The belly door of a toy drone keeps a 14 g battery in and carries a small camera beneath. Datum: the middle of the hinge axis, at the front; distances in mm behind it and above or below it.

- Hinge: 2 mm pin between lugs 12.4 apart. Opens 90° and stops there, against a block of the frame: 8 wide, from 2.4 to 3.8 in front, its underside 0.8 above.
- Opening: 28 wide, from 2.5 to 49.5 behind. The outside continues the curved belly, which lies 1.7 above at the middle.
- Catch: a fixed ledge 49.4 behind, its top 6.4 above. One finger opens it, without a tool.
- Shut stops in the frame: 47.1 behind, 5.7 above, near both sides.
- Battery: 25 wide, underside 5.1 above, from 3 in front of the hinge to 39 behind. From 43.5 to 49.5 behind, the middle 10 of the width is free up to 15 above.
- Camera case: top 0.4 below. Two 1.4 screws from beneath, 14.2 apart, 20.5 behind; their seats are 6.5 below, in wells of the case 3.55 across at the seat and 3.7 at the mouth.
- Garden use, frequent opening.
- 100,000 a year.

A springy catch, a curved skin and screw bosses in one piece call for moulded ABS. The skin is 1.1 mm thick and leaves about 0.3 mm of gap at each side.

The latch is a U, 1.2 mm thick, that rises into the free height behind the battery. Folding it gives two spring legs in a space where a straight one would be short and stiff. Its barb hooks about 0.6 mm over the ledge, and a 12 mm wide tab takes the fingertip.

Three ribs across the door support the battery. Two more run lengthwise toward the hinge, to carry a push on the open door into the knuckle. The knuckle is 12 mm wide with a 2.2 mm bore, so it turns freely on the pin. A heel below it meets the frame at 90°.

Two 3.4 mm bosses reach down to the camera's screw seats, with 1.1 mm pilot holes. Two short ribs stand just above the camera case and steady it.

The part in FreeCAD (millimetres):

```python
"""Battery door. Cut from the belly's skin, with a U-shaped latch, a hinge knuckle and the camera's bosses.

The origin lies in the middle of the drone, on the seam of its two shells: 22.5 behind the hinge axis and 20.7 above it. +y points forward, +z up.
"""

import math
import FreeCAD as App
import Part
from FreeCAD import Vector

ROTOR_PITCH = 155
REACH = ROTOR_PITCH / math.sqrt(2)
ARMS = {"front right": 45, "front left": 135, "rear left": 225, "rear right": 315}
WALL, COVER_WALL = 0.9, 1.1
DRAFT = 0.7
SLOPE = math.tan(math.radians(DRAFT))
WAIST = 32.5
POD_R = 13.5
SKIN = [
    (0, WAIST / math.sqrt(2), WAIST / math.sqrt(2), 17, 19, 3, 4.5),
    (14, 31, 17, 16.6, 19, 2.8, 4.2),
    (30, 41, 13.5, 15, 18.2, 2.5, 3.6),
    (47, 52, 11.7, 12, 15.2, 2.3, 3.2),
    (63, 65, 10.3, 9.3, 11.8, 2.3, 3.2),
    (77, 78, 9.3, 8, 9.3, 2.3, 3.2),
    (87, 87, 9.1, 10.5, 8.4, 2.3, 3.2),
    (95, 95, 10.3, 14.2, 8.6, 2.4, 3.2),
    (102, 102, 12.4, 15.2, 9.3, 2.5, 3.2),
    (REACH, REACH, POD_R, 15.3, 9.5, 2.5, 3.2),
]
SKIN_LEVELS = 16
SKIN_LEAN = 0.05  # draft at the seam
PILOT = 1.1
CLEAR = 1.6
BOSS = 3.4
BOARD_T = 0.8
CELL_Z = -15.6
BAY_W = 28
BAY_Y = (-27, 20)
DOOR_GAP = 0.25
HINGE_Y, HINGE_Z, HINGE_R, HINGE_W, HINGE_PIN, HINGE_PIN_L = 22.5, -20.7, 2.2, 12, 2, 18
HEEL_T = 1.6
HEEL_L = 3.4
DOOR_STOP = (13.4, -24.6, -15)  # where the shut door bears
DOOR_RIBS, DOOR_SPINE, CAMERA_RESTS = (-12, -2, 8), 4.5, (-9, 11)  # across and along under the cell, and over the camera
LATCH_W, LATCH_T, LATCH_TOP, LATCH_GAP, LATCH_CATCH, LATCH_BARB = 9, 1.2, -7.2, 2.7, -14.3, 0.55
LATCH_TAB, LATCH_STROKE = (12, 2.4), 1.8
CAMERA_H = 6.4
CAMERA_Y = 0
CAMERA_Z = -27.5
CAMERA_SCREW = (7.1, 2)
CAMERA_BOARD_Z = -1.4
CAMERA_PILOT_TOP = CAMERA_Z + 5  # above this the door's bosses are cored out
ORIGIN, Y_AXIS, Z_AXIS = Vector(0, 0, 0), Vector(0, 1, 0), Vector(0, 0, 1)


def peg(d, start, end, x, y):
    """A boss or a core pin: d across at height start, widening toward the higher end."""
    return Part.makeCone(d / 2, d / 2 + (end - start) * SLOPE, end - start, Vector(x, y, start))


def rod(d, start, end, x, y):
    return Part.makeCylinder(d / 2, end - start, Vector(x, y, start))


def block(xs, ys, zs):
    return Part.makeBox(abs(xs[1] - xs[0]), abs(ys[1] - ys[0]), abs(zs[1] - zs[0]), Vector(min(xs), min(ys), min(zs)))


def wedge(xs, ys, start, end):
    """A rib or pocket with draft: xs by ys at height start, widening toward height end."""
    grow = abs(end - start) * SLOPE
    ends = []
    for z, g in ((start, 0), (end, grow)):
        x0, x1, y0, y1 = xs[0] - g, xs[1] + g, ys[0] - g, ys[1] + g
        ends.append(Part.makePolygon([Vector(x0, y0, z), Vector(x1, y0, z), Vector(x1, y1, z), Vector(x0, y1, z), Vector(x0, y0, z)]))
    return Part.makeLoft(ends, True, True)


def prism(points, width):
    """A profile of (y, z) points, extruded to width across the middle."""
    corners = [Vector(-width / 2, y, z) for y, z in points]
    return Part.Face(Part.makePolygon(corners + corners[:1])).extrude(Vector(width, 0, 0))


def spline(points, knots, start, end):
    """A cubic spline through the points at the given knots, with start and end as its derivatives there."""
    steps = [b - a for a, b in zip(knots, knots[1:])]
    last = len(points) - 1
    slopes, ratios = [start], [0]
    for i in range(1, last):
        h, k = steps[i - 1], steps[i]
        pivot = 2 * (h + k) - k * ratios[-1]
        rise = (points[i] - points[i - 1]) * (3 * k / h) + (points[i + 1] - points[i]) * (3 * h / k)
        slopes.append((rise - slopes[-1] * k) * (1 / pivot))
        ratios.append(h / pivot)
    slopes.append(end)
    for i in range(last - 1, 0, -1):
        slopes[i] = slopes[i] - slopes[i + 1] * ratios[i]

    poles = [points[0], points[0] + start * (steps[0] / 3)]
    for i in range(1, last):
        near = points[i] + slopes[i] * (steps[i] / 3)
        far = points[i + 1] - slopes[i + 1] * (steps[i] / 3)
        poles.append(near + (near - far) * (steps[i - 1] / steps[i]))
    poles += [points[last] - end * (steps[-1] / 3), points[last]]
    curve = Part.BSplineCurve()
    curve.buildFromPolesMultsKnots(poles, [4] + [1] * (last - 1) + [4], knots, False, 3)
    return curve


def flank(side, wall=0):
    """One side of one arm, from the waist to the rotor's axis; side 1 lies above the seam. With wall: its inner face."""
    outer = flank(side) if wall else None
    knots = [(row[0] + row[1]) / 2 for row in SKIN]
    contours = []
    for k in range(SKIN_LEVELS + 1):
        c, s = math.cos(k * math.pi / 2 / SKIN_LEVELS), math.sin(k * math.pi / 2 / SKIN_LEVELS)
        points = []
        for j, (spine, u, v, *heights) in enumerate(SKIN):
            high, full = heights[side < 0], heights[2 + (side < 0)]
            before, after = SKIN[abs(j - 1)], SKIN[min(j + 1, len(SKIN) - 1)]
            fall = (after[3 + (side < 0)] - before[3 + (side < 0)]) / (after[0] - before[0]) if j else 0
            r = (abs(c) ** full + s ** full) ** (-1 / full)
            out = r * c * (1 - SKIN_LEAN * r * s)
            point = Vector(spine + (u - spine) * out, v * out, side * (high + fall * (u - spine) * out) * r * s)
            if wall:
                normal = outer.normalAt(*outer.Surface.parameter(point)) * -side
                x, y, z = normal.x, normal.y, normal.z
                if j == 0:
                    x = y = (x + y) / 2
                elif j == len(SKIN) - 1:
                    x = 0
                if k == SKIN_LEVELS:
                    x, y = x * (j > 0), 0
                point = point - Vector(x, y, z * (k > 0)).normalize() * wall
            points.append(point)
        turn = -math.pi / 4 * (1 - (k / SKIN_LEVELS) ** 6)
        start = Vector(math.cos(turn), math.sin(turn), 0) * ((points[1] - points[0]).Length / (knots[1] - knots[0]))
        contours.append(Part.Wire(spline(points, knots, start, Vector(1, 0, 0)).toShape()))
    return Part.makeLoft(contours, False, False, False, 8).Faces[0]


def skin(side, wall=0):
    """The X-shaped body on one side of the seam, out to the rotors' axes, or the room inside its wall."""
    half = flank(side, wall)
    seam = min(half.Edges, key=lambda e: abs(e.CenterOfMass.z))
    tip = max(half.Edges, key=lambda e: e.CenterOfMass.x)
    corner = max((v.Point for v in seam.Vertexes), key=lambda p: p.x)
    across = Part.makeLine(corner, Vector(corner.x, -corner.y, corner.z))
    cap = Part.Face(Part.Wire([tip, across, tip.mirror(ORIGIN, Y_AXIS)]))
    faces = [face.rotated(ORIGIN, Z_AXIS, arm) for arm in ARMS.values() for face in (half, half.mirror(ORIGIN, Y_AXIS), cap)]
    rim = [edge.rotated(ORIGIN, Z_AXIS, arm) for arm in ARMS.values() for edge in (seam.mirror(ORIGIN, Y_AXIS), across, seam)]
    faces.append(Part.Face(Part.Wire(rim)))
    shell = Part.Compound(faces)
    shell.sewShape()
    return Part.Solid(shell.Shells[0])


def hinge_bore(d):
    length = HINGE_PIN_L + 2
    return Part.makeCylinder(d / 2, length, Vector(-length / 2, HINGE_Y, HINGE_Z), Vector(1, 0, 0))


LATCH_BACK = BAY_Y[0] + 0.35  # the rear face of the latch's free leg
LATCH_ROOT = LATCH_BACK + 2 * LATCH_T + LATCH_GAP
LATCH_KNEE, LATCH_PEAK = LATCH_CATCH + 1.8, LATCH_BACK + 1.7  # the free leg leans forward, inside the circle that the door swings on


def latch_sides():
    return wedge((-LATCH_W / 2 + 0.2, LATCH_W / 2 - 0.2), (BAY_Y[0] - 2, LATCH_ROOT + 2), LATCH_TOP + 0.5, -22)


half = BAY_W / 2 - DOOR_GAP - 0.05

latch = prism([(LATCH_ROOT + 0.15, -17.9), (LATCH_ROOT, LATCH_TOP), (LATCH_PEAK, LATCH_TOP), (LATCH_BACK + 0.3, LATCH_KNEE), (BAY_Y[0] - LATCH_BARB, LATCH_CATCH + 0.65),
               (BAY_Y[0] - LATCH_BARB, LATCH_CATCH + 0.3), (LATCH_BACK, LATCH_CATCH + 0.05), (LATCH_BACK + 0.05, -18.6), (LATCH_BACK + LATCH_T, -18.6),
               (LATCH_BACK + LATCH_T + 0.3, LATCH_KNEE), (LATCH_PEAK + LATCH_T - 0.2, LATCH_TOP - LATCH_T), (LATCH_ROOT - LATCH_T, LATCH_TOP - LATCH_T), (LATCH_ROOT - LATCH_T + 0.15, -17.9)], LATCH_W)
latch = latch.common(latch_sides())
latch = latch.fuse(block((-LATCH_TAB[0] / 2, LATCH_TAB[0] / 2), (LATCH_BACK + 0.02, LATCH_BACK + LATCH_T), (-18.6, -18.6 + LATCH_TAB[1]))).removeSplitter()  # the finger's tab, whose wings stop on the door

door = skin(-1).common(block((-half, half), (BAY_Y[0] + DOOR_GAP + 0.1, BAY_Y[1] - DOOR_GAP), (-21, -12)))
door = door.cut(skin(-1, COVER_WALL))
door = door.cut(block((-LATCH_W / 2 - 0.3, LATCH_W / 2 + 0.3), (BAY_Y[0], LATCH_ROOT - LATCH_T + 0.2), (-21, -12)))
door = door.cut(block((-LATCH_TAB[0] / 2 - 0.5, LATCH_TAB[0] / 2 + 0.5), (BAY_Y[0], LATCH_BACK + LATCH_T + LATCH_STROKE), (-21, -12)))
door = door.fuse(latch).removeSplitter()

knuckle = Part.makeCylinder(HINGE_R, HINGE_W, Vector(HINGE_W / 2, HINGE_Y, HINGE_Z), Vector(-1, 0, 0))
heel = block((-HINGE_W / 2, HINGE_W / 2), (HINGE_Y - HEEL_T / 2, HINGE_Y + HEEL_T / 2), (HINGE_Z - HEEL_L, HINGE_Z))
arm = prism([(BAY_Y[1] - 7, -18.5), (BAY_Y[1] - 0.8, HINGE_Z - 0.8), (HINGE_Y, HINGE_Z - 0.8), (HINGE_Y, HINGE_Z + 1.2), (BAY_Y[1] - DOOR_GAP, HINGE_Z + 1.2), (BAY_Y[1] - DOOR_GAP, -18.1)], HINGE_W)
hinge = knuckle.multiFuse([heel, arm]).removeSplitter()
door = door.fuse(hinge).removeSplitter()
door = door.cut(hinge_bore(HINGE_PIN + 0.2))

for y in DOOR_RIBS:
    door = door.fuse(block((-half + 1.5, half - 1.5), (y - 0.5, y + 0.5), (-18.4, CELL_Z))).removeSplitter()
for side in (1, -1):  # carry a push on the open door to its hinge
    door = door.fuse(block((side * (DOOR_SPINE - 0.5), side * (DOOR_SPINE + 0.5)), (DOOR_RIBS[0], BAY_Y[1] - 1.5), (-18.2, CELL_Z))).removeSplitter()
for y in CAMERA_RESTS:
    door = door.fuse(block((-5, 5), (CAMERA_Y + y - 0.5, CAMERA_Y + y + 0.5), (CAMERA_Z + CAMERA_H + 0.05, -18.4))).removeSplitter()
for side in (1, -1):
    door = door.fuse(block((side * (half - 1.1), side * (half - 0.1)), (DOOR_STOP[1] - 0.9, DOOR_STOP[1] + 0.9), (-17.3, DOOR_STOP[2]))).removeSplitter()
for side in (1, -1):
    x, y = side * CAMERA_SCREW[0], CAMERA_Y + CAMERA_SCREW[1]
    door = door.fuse(peg(BOSS, CAMERA_Z + CAMERA_BOARD_Z + BOARD_T + WALL, -18.6, x, y)).removeSplitter()
    door = door.cut(rod(PILOT, CAMERA_Z - 1, -17, x, y))
    door = door.cut(peg(CLEAR, CAMERA_PILOT_TOP, -17, x, y))

result = door.removeSplitter()
Part.show(result)
```
